An 8 mm supply cable runs along the underside of a sloping water main and needs protection from boots and mowers, at 100 places a year. Two clamps of 3 mm steel sheet, 20 mm wide and 144 mm apart, go round the main, and the protection is welded to their undersides. It starts level with the upper clamp's outer edge and ends with the main's own end, 376 mm from that clamp's centre. At the lower end only about 60 mm is left between main and ground. The cable is drawn through after everything has been fixed, outdoors.

Boots and mowers call for steel, and welding to the clamps for a plain mild steel. A standard pipe, 21.3 mm outside with a 2.5 mm wall, gives a 16.3 mm bore, twice the cable's thickness, so the cable draws through easily. Below the main, with the clamps' 3 mm between, it takes up to about 24 of the 60 mm above the ground.

The length follows from the clamps: 10 mm from the upper one's centre to its edge, plus 376, makes 386 mm. The lower end overhangs its clamp by 222 mm, which a pipe this stiff carries without a third clamp.

Sawing leaves a sharp rim that would cut the cable's sheath as it is pulled. Both ends are therefore faced and chamfered by 0.4 mm, inside for the cable and outside for the hand.

The part in CadQuery (millimetres):

```python
"""Conduit."""

import cadquery as cq

SLOPE_LENGTH = 470
EDGE_BREAK = 0.4  # round both ends of the conduit, inside and outside
CONDUIT_D = 21.3
CONDUIT_WALL = 2.5
CONDUIT_FROM = 84
CONDUIT_LENGTH = SLOPE_LENGTH - CONDUIT_FROM

result = (
    cq.Workplane("XY")
    .circle(CONDUIT_D / 2)
    .circle(CONDUIT_D / 2 - CONDUIT_WALL)
    .extrude(CONDUIT_LENGTH)
    .faces("<Z or >Z")
    .edges()
    .chamfer(EDGE_BREAK)
)
```
